An upright gear shaft runs in two taper roller bearings. Their preload depends on the distance between the two inner rings, and this part sets it.

- The shaft is 25 mm in diameter.
- From the lower inner ring's upper face, the upper ring's lower face is nominally 27 mm away. Bearings and housing vary, so the right distance differs from one gearbox to the next.
- A nut clamps the stack with about 15 kN, enough to hold it against the bevel gear's thrust.
- It may touch only the inner rings, as the rollers and their cages turn close outside. The housing's bore between the bearings is 45 mm.
- It runs in gear oil.
- 120 gearboxes a year.

The part is a plain sleeve in compression, turned from C45 bar and blackened.

Its length does the work. It is 27 mm nominally, and the fitter picks it on the bench for each gearbox. A solid sleeve lets the nut be fully tightened without changing the preload, which a nut alone could not do.

The bore is 25.1 mm, so the sleeve slides on the shaft. The outside is 31 mm, which keeps it on the inner rings and leaves 7 mm to the housing. That gives 260 mm² of section. At 15 kN it carries 58 MPa, so it shortens by less than 0.01 mm and the chosen length holds.

The part in FreeCAD (millimetres):

```python
"""Cone spacer. Its length is picked on the bench, for the preload of the gear shaft's bearings.
z runs up the shaft's axis from the floor under the truck; the lower inner ring's upper face, where the sleeve starts, lies at z = 207."""

import FreeCAD as App
import Part
from FreeCAD import Vector

HELICAL_Z = 249
BEARING_30205 = (25, 52, 16.25, 15, 13)
LAY_COLLAR_Z = 192

bore = 25.1
outside = 31
z0 = LAY_COLLAR_Z + BEARING_30205[3]
z1 = HELICAL_Z - BEARING_30205[3]

sleeve = Part.makeCylinder(outside / 2, z1 - z0, Vector(0, 0, z0))
result = sleeve.cut(Part.makeCylinder(bore / 2, z1 - z0 + 2, Vector(0, 0, z0 - 1)))
Part.show(result)
```
